Encloses a tachometer at the rear of a motor and carries its cable socket. Datum: front joint face.

- In front: a spigot 121.9 × 7 mm with O-ring, and M4 threads on a 110 mm circle at top, bottom and sides, starting 7 mm behind the datum.
- Behind, at 48: a cover with the same spigot, fixed by M4 screws on 110 mm, 45° from the others.
- Inside, clamp washers reach radius 58.5 at 25°, 115°, 205° and 295°, up to 13 mm behind the datum.
- Socket: flange 28 mm square, barrel 19.6 mm, four M3 on a 22.6 mm square, with flat gasket. Centre 22 mm behind the datum, 22.5° off the top, on either side to order.
- Outside: within 140 mm square.
- IP65, coolant; no load but the plug.
- 1,500 yearly.

A ring with lugs and pads inside and out is best cast: A356 in a permanent mould, with both ends turned afterwards. The parting line runs through the middle of the socket pads, 22 mm from the front, so the pads draw both ways.

Outside it is 133 mm, inside 120 mm, which leaves room for the clamp washers. Each end is bored to 122 mm for its spigot, with a 20° lead-in that spares the O-ring.

The two sets of screws share one circle but not one half. Cores from both ends leave four lugs in front, with 4.5 mm holes, and four behind, tapped M4. The front screws' heads sit inside, under the cover.

Both 30 mm pads are cast, 22.5° to each side of the top. Only the one ordered is milled flat, bored to 20 mm and tapped. The M3 holes are blind, so no coolant creeps along them past the gasket.

CAD program (build123d, mm):

```python
"""Tacho housing; z = 0 is its parting line, 22 mm behind the front joint face. z points to the rear, y up."""

import functools
import math
from build123d import *

FRAME = 140
FLANGE_T = 16
HOUSING_L = 302
SHIELD_X = FLANGE_T + HOUSING_L
SHIELD_T, COLLAR_D, COLLAR_L = 7, 131, 10
CASE_X, CASE_L, CASE_D, CASE_BEVEL = SHIELD_X + SHIELD_T + COLLAR_L, 48, 133, (2, 3)  # the tachometer housing
PAD_X = CASE_X + 22  # its parting line, which runs through the middle of both pads
PAD, PAD_TOP, PAD_SEAT, PAD_ANGLE, PAD_R = 30, 68.2, 66.8, 22.5, 1.5  # square socket pads, each side of the top
COVER_X = CASE_X + CASE_L
STOCK, DRAFT, CAST_R = 1.5, 2, 2  # machining stock, degrees of draft and fillets of the gravity die castings
EDGE = 0.5  # chamfer of turned edges
REGISTER_L = 7.5
LEAD_IN = (0.5, 1.4)
CASE_SPIGOT = 122
PITCH = {2.5: 0.45, 3: 0.5, 4: 0.7, 5: 0.8, 6: 1, 8: 1.25, 12: 1.5}
CLEAR = {2.5: 2.9, 3: 3.4, 4: 4.5, 6: 6.6, 8: 9}
LUG_CIRCLE, LUG_D, CASE_ROOM, CASE_SOCKET_HOLE = 110, 10, 120, 20  # screws of tachometer housing and cover
CASE_SCREWS, COVER_SCREWS = (0, 90, 180, 270), (45, 135, 225, 315)
TACHO_SOCKET = (28, 2.5, 22.6, 23, 1, 15)  # M23, with the large flange


def polar(radius, angle):
    return radius * math.cos(math.radians(angle)), radius * math.sin(math.radians(angle))


def lean(length, angle=DRAFT):
    """What draft takes over a length."""
    return length * math.tan(math.radians(angle))


def blend(before, corner, after):
    """Start, middle and end of the arc that rounds a corner (u, v, radius)."""
    tip, radius = Vector(*corner[:2]), corner[2]
    a, b = (Vector(*before[:2]) - tip).normalized(), (Vector(*after[:2]) - tip).normalized()
    half = math.acos(a.dot(b)) / 2
    return tip + a * (radius / math.tan(half)), tip + (a + b).normalized() * (radius / math.sin(half) - radius), tip + b * (radius / math.tan(half))


def outline(corners, plane=Plane.XY):
    """A face through the corners; a third number rounds that corner."""
    turns = [blend(corners[k - 1], c, corners[(k + 1) % len(corners)]) if len(c) > 2 else (Vector(*c),) for k, c in enumerate(corners)]
    edges = []
    for turn, following in zip(turns, turns[1:] + turns[:1]):
        if len(turn) > 1:
            edges.append(Edge.make_three_point_arc(*turn))
        if (following[0] - turn[-1]).length > 1e-6:
            edges.append(Edge.make_line(turn[-1], following[0]))
    face = Face(Wire(edges))
    return plane.location * (face if face.normal_at().Z > 0 else -face)


def section(corners):
    """Half a section through the axis, from (radius, z) corners."""
    return outline(corners, Plane.XZ)


def register(d, z, way):
    """The contour of the bore that takes a spigot, from its mouth at z, with a 20 degree lead-in for the O-ring."""
    return [(d / 2 + LEAD_IN[0], z), (d / 2, z + way * LEAD_IN[1]), (d / 2, z + way * REGISTER_L)]


def to_axis(contour, beyond):
    """All that a bore takes away: its contour, closed along the axis and past its mouth."""
    return section([(0, beyond), (contour[0][0], beyond), *contour, (0, contour[-1][1])])


def inset(corners, amount):
    """The same anticlockwise outline, drawn in by an amount."""
    moved = []
    for before, corner, after in zip(corners[-1:] + corners, corners, corners[1:] + corners[:1]):
        a, b = (Vector(*corner[:2]) - Vector(*before[:2])).normalized(), (Vector(*after[:2]) - Vector(*corner[:2])).normalized()
        point = Vector(*corner[:2]) + Vector(-a.Y - b.Y, a.X + b.X) * (amount / (1 + a.dot(b)))
        moved.append((point.X, point.Y, *[r - math.copysign(amount, a.cross(b).Z) for r in corner[2:]]))
    return moved


def drafted(corners, plane, length, angle=DRAFT):
    """Both ends of a body that narrows by its draft along the plane's normal, to be lofted."""
    return [outline(corners, plane), outline(inset(corners, lean(abs(length), angle)), plane.offset(length))]


def lugged_room(d, lugs, z0, z1, angle=DRAFT):
    """Both ends of a round cored room with lugs (angle, distance, radius) on its wall; it narrows from z0 to z1."""
    ends, round_r = [], 2 * CAST_R
    for z, less in ((z0, 0), (z1, lean(abs(z1 - z0), angle))):
        wall, points = d / 2 - less, []
        for (turn, far, r), following in zip(lugs, [lug[0] for lug in lugs[1:]] + [lugs[0][0] + 360]):
            reach = d / 2 - round_r
            aside = math.degrees(math.acos((reach**2 + far**2 - (r + round_r) ** 2) / (2 * reach * far)))
            flanks = []
            for side in (-1, 1):
                centre, out = Vector(polar(reach, turn + side * aside)), Vector(polar(1, turn + side * aside))
                to_lug = (Vector(polar(far, turn)) - centre).normalized()
                flanks.append([centre + v * (round_r - less) for v in (out, (out + to_lug).normalized(), to_lug)])
            points += [*flanks[0], Vector(polar(far - r - less, turn)), *flanks[1][::-1], Vector(polar(wall, (turn + following) / 2))]
        points = [p + Vector(0, 0, z) for p in points + points[:1]]
        ends.append(Face(Wire([Edge.make_three_point_arc(*points[k:k + 3]) for k in range(0, len(points) - 1, 2)])))
    return ends


def screw_lugs(angles, circle=LUG_CIRCLE, d=LUG_D):
    return [(angle, circle / 2, d / 2) for angle in sorted(angles)]


def tapped_hole(d, thread, drilled):
    """The section of a blind tapped hole that goes down from z = 0."""
    core = (d - PITCH[d]) / 2
    return section([(0, 0), (d / 2, 0), (d / 2, -thread), (core, -thread), (core, -drilled), (0, -drilled - core * math.tan(math.radians(20)))])


def tap(d, thread, drilled):
    with BuildPart() as hole:
        revolve(tapped_hole(d, thread, drilled), Axis.Z)
    return hole.part


def radial(angle, radius, z=0):
    """A plane on the side of a round piece; its x runs along the axis."""
    return Plane((*polar(radius, angle), z), x_dir=(0, 0, 1), z_dir=(*polar(1, angle), 0))


def square(spacing):
    return [(a * spacing / 2, b * spacing / 2) for a, b in ((1, 1), (-1, 1), (-1, -1), (1, -1))]


TACHO_ANGLE = 90 - PAD_ANGLE
PAD_TAP = (3, 5.5, 6.3)  # blind, so that no thread passes the gasket by
CASE_START, CASE_END = CASE_X - PAD_X, COVER_X - PAD_X
CASE_FRONT = [(COLLAR_D / 2 - EDGE, CASE_START), (COLLAR_D / 2 - EDGE + 2, CASE_START + 2)]
CASE_REAR = [(COLLAR_D / 2 - CASE_BEVEL[0], CASE_END), (COLLAR_D / 2 + CASE_BEVEL[0] / 2, CASE_END - 1.5 * CASE_BEVEL[1])]


@functools.cache
def cast_tacho_housing():
    start, end, side = CASE_START - STOCK, CASE_END + STOCK, (PAD + lean(PAD)) / 2
    with BuildPart() as casting:
        revolve(section([(0, start), (CASE_D / 2 - lean(-start), start), (CASE_D / 2, 0), (CASE_D / 2 - lean(end), end), (0, end)]), Axis.Z)
        pad = [(PAD_TOP - 10, -side), (PAD_TOP, -side, PAD_R), (PAD_TOP, side, PAD_R), (PAD_TOP - 10, side)]
        with BuildPart(mode=Mode.PRIVATE) as pads:
            for angle in (TACHO_ANGLE, 180 - TACHO_ANGLE):  # the socket's pad, and a blank one for the other way out
                for way in (-1, 1):
                    loft(drafted(pad, Plane.XY.rotated((0, 0, angle)), way * PAD / 2))
        add(pads.part)
        fillet(casting.edges(Select.NEW), PAD_R)
        loft(lugged_room(CASE_ROOM, screw_lugs(CASE_SCREWS), start, 0), mode=Mode.SUBTRACT)
        loft(lugged_room(CASE_ROOM, screw_lugs(COVER_SCREWS), end, 0), mode=Mode.SUBTRACT)
    return casting.part


with BuildPart() as housing:
    add(cast_tacho_housing())
    for end, bevel, way in ((CASE_START, CASE_FRONT, -1), (CASE_END, CASE_REAR, 1)):
        revolve(section([(0, end), *bevel, (FRAME, bevel[1][1]), (FRAME, way * CASE_L), (0, way * CASE_L)]), Axis.Z, mode=Mode.SUBTRACT)
        revolve(to_axis(register(CASE_SPIGOT, end, -way), way * CASE_L), Axis.Z, mode=Mode.SUBTRACT)
    with Locations(*[polar(LUG_CIRCLE / 2, a) for a in CASE_SCREWS]):
        Hole(CLEAR[4] / 2)
    with Locations(*[polar(LUG_CIRCLE / 2, a) for a in COVER_SCREWS]):
        Hole(4 / 2)  # M4
    with Locations(radial(TACHO_ANGLE, PAD_SEAT)):
        Box(CASE_L, CASE_L, 5, align=(Align.CENTER, Align.CENTER, Align.MIN), mode=Mode.SUBTRACT)
        Hole(CASE_SOCKET_HOLE / 2, 11)
        with Locations(*square(TACHO_SOCKET[2])):
            add(tap(*PAD_TAP), mode=Mode.SUBTRACT)

result = housing.part
```
